- Links shoulder and elbow of a robot that carries 235 kg; 1,500 a year.
- Datum: shoulder axis at the robot's middle plane. X forward, Y left, Z up; angles from X.
- Shoulder reducer: face Y −122, spigot Ø224.95 × 6, 20 M16 threads on Ø340 from 9°.
- Elbow reducer at Z 1,075: face Y −215, spigot Ø272; M12 threads in groups of 11 about 30°, 150°, 270°, at radii 81 (2, 16° apart), 101 (4, 12.5°), 121 (5, 10.5°). Oil behind both reducers' faces; the elbow's screws stand inside its O-ring, so that face is set in flange sealant.
- Balancer eye, 50 wide, 60 with its spacers; pin Ø35 with a Ø52 head, held by an M12 screw: radius 250, 191°, Y −190; pulls 36 kN. Its Ø360 body lies behind the arm.
- Stop buffers: radius 236 at 73°, Y −116; from the elbow, radius 218 at 235°, Y −196.
- Ø8 zero gauges: X 78, Z 225; from the elbow, radius 200 at 235°.
- Cable bundles: Ø30 up to the elbow, Ø26 along the right side.
- Bending up to 22 kN m; slurry, dust.

The load hangs to one side of this arm, so it is twisted as well as bent. A closed box resists both, and a cored sand casting in ductile iron gives one in a single piece. Between the joints its walls are 15 mm thick, but only about 10 along the step, some 250 mm from the elbow's axis, where the left one makes room for the elbow. The Ø30 bundle climbs inside, and a window in the left wall supports the core.

The rear edge is hollowed, so the arm bows forward round the balancer's body. Two lugs, 25 mm thick and 66 apart, straddle the eye. The pin enters from the right through a Ø52 seat into a Ø35 one, 12 deep. That one takes about 20 kN on some 10 mm of full contact: 20,000 / (35 × 10) = 57 MPa.

Bores of Ø225 and Ø272 centre the arm on both reducers, and their screws go in from the open right side. Buffers, clamps and gauges get cast pads, so only small spots are machined there.

The model, in CadQuery:

```python
"""Lower arm."""

import math
import cadquery as cq

LOWER_ARM = 1075
BALANCER_Y = -190
CRANK_R, CRANK_ANGLE = 250, 191  # the balancer's pin on the lower arm
CENTRE = (0, 0)
ARM_TOP = (0, LOWER_ARM)
STOCK = 3  # on the machined faces of castings
LEAD_IN = 1
EDGE_BREAK = 1
FACED = -(STOCK + EDGE_BREAK)  # the end of a pad that is machined is cast with a chamfer, of which the edge break stays
GAUGE = 8  # each of axes 1 to 5 has a reamed hole in both its links, which take one gauge only at zero
G_HALF = 20.955  # ISO 228 pipe thread
PITCH = {3: 0.5, 4: 0.7, 5: 0.8, 6: 1, 8: 1.25, 10: 1.5, 12: 1.75, 16: 2, 20: 2.5, 24: 3, G_HALF: 1.814}
TAP_DRILL = {3: 2.5, 4: 3.3, 5: 4.2, 6: 5, 8: 6.8, 10: 8.5, 12: 10.2, 16: 14, 20: 17.5, 24: 21, G_HALF: 19}
CLEARANCE = {3: 3.4, 4: 4.5, 5: 5.5, 6: 6.6, 8: 9, 10: 11, 12: 13.5, 16: 17.5, 20: 22, 24: 25}
HEAD = {3: 5.5, 4: 7, 5: 8.5, 6: 10, 8: 13, 10: 16, 12: 18, 16: 24, 20: 30, 24: 46, G_HALF: 26}


def polar(r, angle, centre=CENTRE):
    return (centre[0] + r * math.cos(math.radians(angle)), centre[1] + r * math.sin(math.radians(angle)))


CRANK = polar(CRANK_R, CRANK_ANGLE)


def spot(axis, u, v, level):
    return cq.Vector(*{"x": (level, u, v), "y": (u, level, v), "z": (u, v, level)}[axis[-1]])


def sign(face):
    return -1 if face[0] == "-" else 1


def normal(face):
    return spot(face, 0, 0, sign(face))


def on(face, centre, level):
    """The place of a piece whose Z stands on that face."""
    return cq.Location(cq.Plane(spot(face, *centre, level), spot(face, 1, 0, 0), normal(face)))


def ring(d, count, start=0, centre=CENTRE):
    return [polar(d / 2, start + 360 * k / count, centre) for k in range(count)]


def grid(us, vs):
    return [(u, v) for u in us for v in vs]


def rect(u0, u1, v0, v1, r=0):
    return [(u0, v0, r), (u1, v0, r), (u1, v1, r), (u0, v1, r)]


def square(side, r=0, centre=CENTRE):
    return rect(centre[0] - side / 2, centre[0] + side / 2, centre[1] - side / 2, centre[1] + side / 2, r)


def mirrored(half):
    """Corners that are symmetric about v = 0."""
    return half + [(c[0], -c[1], *c[2:]) for c in half[::-1] if c[1]]


def plaque(length, width, centre):
    """The cast field, pointed both ways, that shows how an axis turns."""
    return swung(mirrored([(length / 2, 0, 3), ((length - width) / 2, width / 2, 3), ((width - length) / 2, width / 2, 3), (-length / 2, 0, 3)]), 0, centre)


def swung(corners, angle, centre=CENTRE):
    return [(*polar(c[1], angle + 90, polar(c[0], angle, centre)), *c[2:]) for c in corners]


def belt(circles):
    """The corners of a belt laid anticlockwise round circles (u, v, r); it passes inside those with a negative r."""
    ways = [math.atan2(b[1] - a[1], b[0] - a[0]) - math.acos((a[2] - b[2]) / math.dist(a[:2], b[:2])) for a, b in zip(circles, circles[1:] + circles[:1])]
    corners = []
    for k, (u, v, r) in enumerate(circles):
        wrap = (ways[k] - ways[k - 1]) % math.copysign(math.tau, r)
        count = math.ceil(abs(wrap) / 2)
        corners += [(*polar(r / math.cos(wrap / count / 2), math.degrees(ways[k - 1] + wrap * (i + 0.5) / count), (u, v)), abs(r)) for i in range(count)]
    return corners


def legs(corners):
    """Each corner with its radius and the unit ways in and out of it."""
    points = [cq.Vector(*c[:2]) for c in corners]
    return [(p, (*c, 0)[2], (p - points[k - 1]).normalized(), (points[(k + 1) % len(points)] - p).normalized()) for k, (p, c) in enumerate(zip(points, corners))]


def inset(corners, by):
    """The outline that runs so far inside this one."""
    hand = math.copysign(1, sum(a[0] * b[1] - a[1] * b[0] for a, b in zip(corners, corners[1:] + corners[:1])))
    inner = []
    for p, r, a, b in legs(corners):
        q = p + cq.Vector(-a.y - b.y, a.x + b.x) * (hand * by / (1 + a.dot(b)))
        inner.append((q.x, q.y, r and max(r - by * math.copysign(1, hand * a.cross(b).z), 1)))
    return inner


def bends(corners):
    """Start, middle and end of the arc at each corner."""
    arcs = []
    for p, r, a, b in legs(corners):
        half = math.acos(max(-1, min(1, a.dot(b)))) / 2
        arcs.append((p - a * (r * math.tan(half)), p + (b - a).normalized() * (r * (1 / math.cos(half) - 1)), p + b * (r * math.tan(half))) if r else (p, p, p))
    return arcs


def sketch(corners, origin, along, up):
    """The closed outline, in the plane through origin with those directions."""
    arcs = bends(corners)
    wire = cq.Workplane(cq.Plane(origin, along, along.cross(up))).moveTo(arcs[0][0].x, arcs[0][0].y)
    for arc, following in zip(arcs, arcs[1:] + arcs[:1]):
        if (arc[2] - arc[0]).Length > 1e-6:
            wire = wire.threePointArc(arc[1], arc[2])
        if (following[0] - arc[2]).Length > 1e-6:
            wire = wire.lineTo(following[0].x, following[0].y)
    return wire.close()


def outline(axis, corners, level):
    return sketch(corners, spot(axis, 0, 0, level), spot(axis, 1, 0, 0), spot(axis, 0, 1, 0))


def pad(axis, corners, start, end, edge=(0, 0), draft=0):
    """An extrusion that narrows by its draft from start to end, with the edges at each end rounded."""
    if draft:
        tip = inset(corners, abs(end - start) * math.tan(math.radians(draft)))
        solid = cq.Workplane(obj=cq.Solid.makeLoft([outline(axis, corners, start).val(), outline(axis, tip, end).val()], True))
    else:
        solid = outline(axis, corners, start).extrude(start - end if axis == "y" else end - start)  # the XZ plane looks along -y
    for level, radius in zip((start, end), edge):
        if radius:
            solid = solid.edges().filter(lambda e: abs(e.Center().dot(normal(axis)) - level) < 1e-4).fillet(radius)
    return solid


def turned(axis, profile, centre=CENTRE):
    """A revolve of corners (radius, level) about the axis through centre."""
    return sketch(profile, spot(axis, *centre, 0), spot(axis, 0, -1, 0), normal(axis[-1])).revolve(360, (0, 0), (0, 1))


def rod(d, start, end, bore=0):
    return [(bore / 2, start), (d / 2, start), (d / 2, end), (bore / 2, end)]


def group(shapes):
    return cq.Workplane().newObject(shapes)


def bosses(axis, spots, d, root, top, edge=2):
    """Cast bosses, d across at the top, whose edge is rounded (chamfered, if negative)."""
    rim = [(d / 2, top, edge)] if edge > 0 else [(d / 2, top - math.copysign(edge, top - root)), (d / 2 + edge, top)]
    profile = [(0, root), (d / 2 + abs(top - root) / 12, root), *rim, (0, top)]
    return group([turned(axis, profile, s).val() for s in spots])


class Holes:
    """Holes that enter a face at a level: "drill", "flat" (a counterbore or spot face), "tap" or "ream"."""

    def __init__(self, face, level, spots, d, depth, kind="drill"):
        self.face, self.level, self.spots = face, level, spots
        self.d, self.depth, self.kind = d, depth, kind

    @property
    def pilot(self):
        """The drill's diameter and its depth to the shoulder."""
        if self.kind == "tap":
            return TAP_DRILL[self.d], self.depth + 2 * PITCH[self.d]
        return (self.d - (0.2 if self.d <= 13 else 0.5), self.depth + 0.5) if self.kind == "ream" else (self.d, self.depth)

    def tools(self):
        d, deep = self.pilot
        profile = [(0, -1), (self.d / 2, -1), (self.d / 2, self.depth)] + ([(d / 2, self.depth), (d / 2, deep)] if d < self.d else [])
        profile.append((0, deep if self.kind == "flat" else deep + 0.3 * d))
        return [turned(self.face, [(r, self.level - sign(self.face) * h) for r, h in profile], s).val() for s in self.spots]


class Seat:
    """A bore from its mouth down to a floor, with a lead-in; without a mouth, a round machined face. Inside core the casting is open."""

    def __init__(self, face, centre, d, floor, mouth=None, core=0, lead_in=True):
        self.face, self.centre, self.d = face, centre, d
        self.floor, self.mouth, self.core, self.lead_in = floor, mouth, core, lead_in

    def tools(self):
        r, s = self.d / 2, sign(self.face)
        if self.mouth is None:
            profile = rod(self.d, self.floor, self.floor + s * (STOCK + 1), self.core)
        elif not self.lead_in:
            profile = rod(self.d, self.floor, self.mouth + s)
        else:
            profile = [(0, self.floor), (r, self.floor), (r, self.mouth - s * LEAD_IN), (r + 2 * LEAD_IN, self.mouth + s * LEAD_IN), (0, self.mouth + s * LEAD_IN)]
        return [turned(self.face, profile, self.centre).val()]


def machine(part, cuts):
    """Seats first, then the holes."""
    for kind in (Seat, Holes):
        part = part.cut(group([tool for cut in cuts if isinstance(cut, kind) for tool in cut.tools()]))
    return part


class Screws:
    """A set of screws whose heads look along face and bear at seat; their thread begins at joint. sink: the depth of the counterbores."""

    def __init__(self, face, seat, joint, spots, d, length, sink=0):
        self.face, self.seat, self.joint, self.spots = face, seat, joint, spots
        self.d, self.length, self.sink = d, length, sink

    @property
    def sunk(self):
        return [Holes(self.face, self.seat + sign(self.face) * self.sink, self.spots, math.ceil(HEAD[self.d] + 1.5), self.sink, "flat")] if self.sink else []

    def holes(self, start, end):
        return Holes(self.face, start, self.spots, CLEARANCE[self.d], abs(end - start) + 0.5)

    @property
    def through(self):
        return self.sunk + [self.holes(self.seat, self.joint)]

    @property
    def tapped(self):
        return Holes(self.face, self.joint, self.spots, self.d, math.ceil(self.length - abs(self.seat - self.joint) + 2 * PITCH[self.d]), "tap")


def gauge_hole(face, level, at, depth=10):
    return Holes(face, level, [at], GAUGE, depth, "ream")


def plugs(face, seat, spots):
    return Screws(face, seat, seat, spots, G_HALF, 12, 6)


def port(plug, depth):
    """Spot face and thread of a plug, through the wall."""
    return [*plug.sunk, Holes(plug.face, plug.seat, plug.spots, plug.d, depth, "tap")]


class Clamp:
    """A rubber-lined cable clamp on one M6 screw."""

    def __init__(self, face, level, at):
        self.face, self.level, self.at = face, level, at

    @property
    def screw(self):
        return Screws(self.face, self.level + 2 * sign(self.face), self.level, [self.at], 6, 12)

    @property
    def cuts(self):
        """Spot face and thread on a cast boss."""
        return [Holes(self.face, self.level + STOCK * sign(self.face), [self.at], 32, STOCK, "flat"), self.screw.tapped]


EYE_BEARING = (35, 72, 23)
HUB2_FACE = -122
GAUGE2 = (78, 225)  # from axis 2
DAMPER2_ANGLE, DAMPER2_R = 73, 236
LUG_GAP = 66
LUG_T = 25
EYE_STACK = 60
EYE_HEAD = 52
EYE_R = 48
HUB3_FACE = -215
HUB3_D = 272
HUB2_SCREWS = Screws("-y", -150, HUB2_FACE, ring(340, 20, 9), 16, 50, 6)
CLUSTER = [polar(r, step * (k - (count - 1) / 2)) for r, count, step in ((121, 5, 10.5), (101, 4, 12.5), (81, 2, 16)) for k in range(count)]
CLUSTER_ANGLES, WASHER_T = (30, 150, 270), 3
HUB3_SCREWS = Screws("-y", -245, HUB3_FACE, [s for a in CLUSTER_ANGLES for s in swung(CLUSTER, a)], 12, 50)
ARM_CIRCLES = [(0, 0, 205), (-470, 250, 698), (0, LOWER_ARM, 168), (-85, 925, 98), (-345, 310, -250)]
ARM_WALL = 15
ARM_FRONT_VIEW = [(-145, -300), (-145, 520, 800), (-196, 880, 300), (-196, 1300), (-268, 1300), (-274, 1130, 120), (-376, 985, 70), (-372, 790, 500), (-292, 370, 500), (-304, -300)]
LUG_NEAR, EYE_FACE = BALANCER_Y + LUG_GAP / 2, BALANCER_Y + EYE_STACK / 2
EYE_SCREW = Screws("-y", BALANCER_Y - 24, BALANCER_Y + 42, [CRANK], 12, 80)
ARM_BOSSES = grid((-22, 134), (424, 577))
DAMPER2_PLACES = [cq.Location((0, 0, 0), (0, 1, 0), -DAMPER2_ANGLE) * on(face, (DAMPER2_R, -116), sign(face) * 22) for face in ("+z", "-z")]
DAMPER3_ANGLE, DAMPER3_R = 235, 218
GAUGE3 = polar(200, DAMPER3_ANGLE)
DAMPER3_PLACES = [cq.Location((0, 0, LOWER_ARM), (0, 1, 0), -DAMPER3_ANGLE) * on(face, (DAMPER3_R, -196), sign(face) * 22) for face in ("+z", "-z")]
DAMPER_SCREW = Screws("+z", 8, 0, [CENTRE], 6, 16)
ARM_LOW_CLAMP = Clamp("-y", -215, (25, 105))
ARM_TOP_CLAMP = Clamp("-y", -295, (25, LOWER_ARM - 15))
ARM_DRESS_CLAMPS = [Clamp("-y", -335, (70, 500)), Clamp("-y", -384, (60, 880))]
ARM_PLUG = plugs("-y", -241, [(0, LOWER_ARM + 92)])
ARM_CUTS = [
    Seat("+y", CENTRE, 408, HUB2_FACE, core=215), Seat("+y", CENTRE, 225, HUB2_FACE - 8, HUB2_FACE, 225), Seat("+y", ARM_TOP, HUB3_D, HUB3_FACE, -201, 60),
    Seat("-y", ARM_TOP, 282, HUB3_SCREWS.seat + WASHER_T, core=116),
    *HUB2_SCREWS.through, Holes("-y", HUB3_SCREWS.seat + WASHER_T, swung(HUB3_SCREWS.spots, 0, ARM_TOP), CLEARANCE[12], 28),
    Seat("-y", CRANK, EYE_HEAD, EYE_FACE, BALANCER_Y - LUG_GAP / 2 - LUG_T), Seat("-y", CRANK, EYE_BEARING[0], EYE_SCREW.joint, EYE_FACE, lead_in=False), Holes("-y", EYE_SCREW.joint, [CRANK], 12, 21, "tap"),
    gauge_hole("+y", -90, GAUGE2), gauge_hole("+y", -172, swung([GAUGE3], 0, ARM_TOP)[0]),
    Holes("+y", -132, ARM_BOSSES, 36, STOCK, "flat"), Holes("+y", -135, ARM_BOSSES, 12, 14, "tap"), *port(ARM_PLUG, 24),
    *[cut for clamp in (ARM_LOW_CLAMP, ARM_TOP_CLAMP, *ARM_DRESS_CLAMPS) for cut in clamp.cuts]]


def arm_body(wall, front_view, radius):
    side_view = pad("y", belt([(x, z, r - wall) for x, z, r in ARM_CIRCLES]), -100, -400)
    body = side_view.intersect(pad("x", front_view, -300, 300))
    return body.edges("not (|X or |Y)").fillet(radius)


def arm_casting():
    inside = inset(ARM_FRONT_VIEW, ARM_WALL)
    room = (
        arm_body(ARM_WALL, inside, 12)
        .cut(turned("y", [(0, -150), (290, -150), (262, -226, 20), (210, -248, 20), (0, -248)], ARM_TOP))
        .cut(pad("z", square(900), LOWER_ARM - 95, 1400))
        .cut(pad("z", square(900), 60, -400))
    )
    arm = (
        arm_body(0, ARM_FRONT_VIEW, 22)
        .cut(turned("y", [(0, -150), (282, -150), (252, -206, 20), (250, -222, 6), (166, -222, 8), (158, -201, 6), (0, -201)], ARM_TOP))  # room for the elbow
        .union(turned("y", [(0, -170), (201, -170), (199, HUB2_FACE - EDGE_BREAK), (199 + FACED, HUB2_FACE + STOCK), (0, HUB2_FACE + STOCK)]))
    )
    lug = belt([(*CRANK, 50), (*polar(150, CRANK_ANGLE + 28), 40), (*polar(150, CRANK_ANGLE - 28), 40)])
    for start in (LUG_NEAR, LUG_NEAR - LUG_GAP - LUG_T):
        arm = arm.union(pad("y", lug, start, start + LUG_T, edge=(4, 4)))
    arm = (
        arm.cut(turned("y", rod(2 * EYE_R + 8, LUG_NEAR - 0.5, LUG_NEAR - LUG_GAP + 0.5), CRANK))
        .union(bosses("y", [CRANK], 47, LUG_NEAR + 2, EYE_FACE - STOCK))
        .union(pad("y", swung(rect(214, 290, -22, 22, 2), DAMPER2_ANGLE), -150, -90, edge=(0, 3)))  # carries the dampers
        .union(pad("y", swung(mirrored([(276, 0, 200), (252, 88, 8), (272, 98, 8), (306, 0, 200)]), DAMPER2_ANGLE), -150, -96, edge=(0, 6)))
        .union(pad("y", swung(rect(188, 248, -22, 22, 4), DAMPER3_ANGLE, ARM_TOP), -228, -172, edge=(0, 3)))
        .union(bosses("y", ARM_BOSSES, 28, -160, -132, FACED))
        .union(pad("y", plaque(84, 34, (72, 348)), -147, -143, draft=20))
    )
    for x, y, z in ((-115, -182, 236), (-180, -250, 1030)):  # locating pads on the rear edge
        arm = arm.union(pad("x", rect(y - 15, y + 15, z - 20, z + 20, 12), x + 22, x, edge=(0, 2), draft=5))
    for clamp in ARM_DRESS_CLAMPS:
        arm = arm.union(bosses("y", [clamp.at], 26, clamp.level + 22, clamp.level - STOCK, FACED))
    trefoil = belt([c for a in CLUSTER_ANGLES for c in ((*polar(76, a, ARM_TOP), -22), (*polar(72, a + 60, ARM_TOP), 46))])
    return (
        arm.cut(room)
        .cut(turned("y", [(0, -153), (187, -153, 2), (189, -330), (0, -330)]))
        .cut(turned("y", [(0, HUB3_SCREWS.seat), (142, HUB3_SCREWS.seat), (146, -400), (0, -400)], ARM_TOP))
        .cut(turned("y", [(0, -110), (109.5, -110), (109.5, -134, 3), (0, -137)]))
        .cut(turned("y", [(0, -190), (133, -190), (133, HUB3_FACE + STOCK), (0, HUB3_FACE + STOCK)], ARM_TOP))
        .cut(pad("y", trefoil, -205, -222))  # oil way over the planet gears
        .cut(pad("y", rect(22, 90, 455, 548, 26), -130, -175))  # core window
        .union(bosses("y", [ARM_LOW_CLAMP.at], 26, -150, ARM_LOW_CLAMP.level - STOCK, FACED))
        .union(bosses("y", [ARM_TOP_CLAMP.at], 26, -240, ARM_TOP_CLAMP.level - STOCK, FACED))
    )


arm = machine(arm_casting(), ARM_CUTS)
damper_hole = DAMPER_SCREW.tapped.tools()[0]
arm = arm.cut(group([damper_hole.moved(place) for place in DAMPER2_PLACES + DAMPER3_PLACES]))

result = arm
```
